- Cover round a robot's fixed base; behind it lies a loop of cables that moves as the robot turns.
- Datum: underside of the base's feet, which stand on beams 125 mm above the floor, and the robot's vertical axis.
- It lies on a plastic liner whose outside is a cone: radius 436 at z = 101, leaning in 15°.
- M6 threads in the base behind the liner, square to its cone. Their axes meet its outside at z = 113 and 5°, 80°, 150°, 210° and 290° from the front, anticlockwise from above.
- The turning deck's underside is at z = 329.
- A 4 mm gauge pin hangs from the deck to z = 311.5, at radius 396, and turns with it. Its gauge unscrews from above.
- A cable neck, 190 mm wide, comes out at the back; its top is at z = 204.
- Fitters must reach the cables without lifting the robot off.
- Dust, spray, the odd knock; no working load.
- 1,500 a year.

A closed ring couldn't come off under the robot, so the band is open at the back and is sprung off forward. That asks for thin sheet. Its mouth must open to about 870 mm, which means unbending it from a radius of about 400 to 565 mm. In 0.76 mm steel that strains it to 57 MPa, well below yield, so it closes again.

The blank is the flat development of the cone, laser-cut from DC01, rolled sector by sector and painted. From z = 101 it rises to 325, which leaves about 4 mm under the turning deck. The deck's gauge pin passes about 14 mm outside the band, but hangs 13.5 mm below its top edge and would catch it on the way off. So the gauge is unscrewed before the band is sprung off, and goes back after it.

At the seam a notch of 14.5° to each side clears the neck by about 7 mm at its upper corners, and ends 9 mm above it. Above the notch the two edges almost meet. Five 6.6 mm holes take the M6 screws, which also pass through the liner, so cover and liner are held together.

CAD program (build123d, mm):

```python
"""Band. Open at the rear, so that it can be sprung off to reach the cable loop."""

import math
from collections import namedtuple
from build123d import *

FORE = (1, 0, 0)
LEFT = (0, 1, 0)
UP = (0, 0, 1)
Seat = namedtuple("Seat", "name at way d depth inner length r along solid lead", defaults=(0, None, None, None, False, False))
LEAD_IN, LEAD_ANGLE = 0.8, 30  # chamfer at the mouth of a seat with `lead`
Holes = namedtuple("Holes", "name spots way d depth kind pitch", defaults=("drill", None))
Groove = namedtuple("Groove", "name at way bore d width outside", defaults=(False,))
COARSE = {3: 0.5, 4: 0.7, 5: 0.8, 6: 1, 8: 1.25, 10: 1.5, 12: 1.75, 16: 2, 20: 2.5, 24: 3}
POINT = 118  # drill point


def facing(at, way, along=None):
    """The plane through `at` that looks toward `way`; its x is the model's x, or y if it looks along x."""
    way = Vector(way).normalized()
    x = Vector(along or (LEFT if abs(way.X) > 0.8 else FORE))
    return Plane(at, x_dir=x - way * x.dot(way), z_dir=way)


def polar(r, angle):
    return r * math.cos(math.radians(angle)), r * math.sin(math.radians(angle))


def moved(point, way, by):
    return tuple(Vector(point) + Vector(way).normalized() * by)


def pitch_of(holes):
    return holes.pitch or COARSE[holes.d]


def tap_drill(holes):
    """Diameter and depth of the hole under a thread."""
    return round(holes.d - pitch_of(holes) + 0.01, 1), holes.depth + 3 * pitch_of(holes)


BAND_R, BAND_Z0, BAND_Z1, BAND_LEAN, BAND_T = 436, 101, 325, 15, 0.76
CLEARANCE = {3: 3.4, 4: 4.5, 5: 5.5, 6: 6.6, 8: 9, 10: 11, 12: 13.5, 16: 17.5}
BAND_SCREWS, BAND_SCREW_Z = (5, 80, 150, 210, 290), 113


def outline(points, plane=Plane.XY, radius=0):
    """A polygon; a point's third number, or `radius`, rounds its corner."""
    with BuildSketch(plane) as sketch:
        area = sum(a[0] * b[1] - b[0] * a[1] for a, b in zip(points, [*points[1:], points[0]]))
        Polygon(*[p[:2] for p in (points if area > 0 else points[::-1])], align=None)
        for p in points:
            if r := p[2] if len(p) > 2 else radius:
                fillet(sketch.vertices().sort_by_distance((*p[:2], 0))[0], r)
    return sketch.sketch


def spin(profile, at=(0, 0, 0), way=UP, mode=Mode.ADD, seam=None):
    """Revolves a half section (radius, height) about the line through `at`."""
    plane = facing(at, way, seam)
    revolve(outline(profile, Plane(at, x_dir=plane.x_dir, z_dir=-plane.y_dir)), Axis(at, way), mode=mode)


def sleeve(bore, d, z0, z1, edge=0):
    """Half section of a plain ring or pin with chamfered edges."""
    a, b = bore / 2, d / 2
    if not edge:
        return [(a, z0), (b, z0), (b, z1), (a, z1)]
    inside = [(a + edge, z1), (a, z1 - edge), (a, z0 + edge), (a + edge, z0)] if bore else [(0, z1), (0, z0)]
    return [(b - edge, z0), (b, z0 + edge), (b, z1 - edge), (b - edge, z1), *inside]


def seat_tool(seat, stock=0):
    """What a seat takes away; `stock` is left on its floor and walls."""
    plane = facing(seat.at, seat.way, seat.along).offset(stock)
    with BuildPart() as tool:
        with BuildSketch(plane):
            if not seat.length:
                Circle(seat.d / 2 - stock)
            elif seat.r:
                RectangleRounded(seat.length - 2 * stock, seat.d - 2 * stock, seat.r - stock)
            else:
                SlotOverall(seat.length - 2 * stock, seat.d - 2 * stock)
        extrude(amount=seat.depth)
        if seat.lead and not stock:
            low = seat.depth - 2 * LEAD_IN / math.tan(math.radians(LEAD_ANGLE))
            spin([(0, low), (seat.d / 2 - LEAD_IN, low), (seat.d / 2 + LEAD_IN, seat.depth), (0, seat.depth)], seat.at, seat.way)
    return tool.part


def hole_tool(holes):
    r, cone = holes.d / 2, 1 / math.tan(math.radians(POINT / 2))
    profile = [(0, 0.5), (r, 0.5), (r, -holes.depth)]
    if holes.kind == "tap":
        d, depth = tap_drill(holes)
        profile += [(d / 2, -holes.depth), (d / 2, -depth), (0, -depth - cone * d / 2)]
    else:
        profile += [(0, -holes.depth - (0 if holes.kind == "flat" else cone * r))]
    with BuildPart() as tool:
        spin(profile)
    return tool.part


def machine(features):
    """Cuts seats, grooves and hole patterns from the piece that is being built."""
    for feature in features:
        if isinstance(feature, Seat):
            add(seat_tool(feature), mode=Mode.SUBTRACT)
        elif isinstance(feature, Groove):
            spin(sleeve(feature.bore, feature.d, -feature.width, 0), feature.at, feature.way, Mode.SUBTRACT)
        else:
            tool = hole_tool(feature)
            with Locations(*[facing(p, feature.way) for p in feature.spots]):
                add(tool, mode=Mode.SUBTRACT)


def band_point(angle, out=0):
    """A screw's place on the band's inner face, or `out` from it, and the outward direction square to the band."""
    r, (flat, rise) = BAND_R - (BAND_SCREW_Z - BAND_Z0) * math.tan(math.radians(BAND_LEAN)), polar(1, BAND_LEAN)
    way = (*polar(flat, angle), rise)
    return moved((*polar(r, angle), BAND_SCREW_Z), way, out), way


BAND_SLANT = (BAND_Z1 - BAND_Z0) / math.cos(math.radians(BAND_LEAN))
BAND_GAP, BAND_NOTCH, BAND_NOTCH_SLANT = 0.3, 14.5, 116  # half angles of the seam and of the notch for the cable neck
BAND_CUTS = [Holes("screw", [band_point(a, BAND_T + 1)[0]], band_point(a)[1], CLEARANCE[6], 4) for a in BAND_SCREWS]


def band_wall(start, end, angle, inside=0, outside=BAND_T):
    """A section of the cone: from start to end up its slant, between two distances from the band's inner face."""
    (across, up), plane = polar(1, BAND_LEAN), Plane.XZ.rotated((0, 0, angle))
    return outline([(BAND_R - s * up + t * across, BAND_Z0 + s * across + t * up) for s, t in ((start, inside), (start, outside), (end, outside), (end, inside))], plane)


with BuildPart() as band:
    revolve(band_wall(0, BAND_SLANT, 180 + BAND_GAP), Axis.Z, 360 - 2 * BAND_GAP)
    revolve(band_wall(-1, BAND_NOTCH_SLANT, 180 - BAND_NOTCH, -1, BAND_T + 1), Axis.Z, 2 * BAND_NOTCH, mode=Mode.SUBTRACT)
    machine(BAND_CUTS)

result = band.part
```
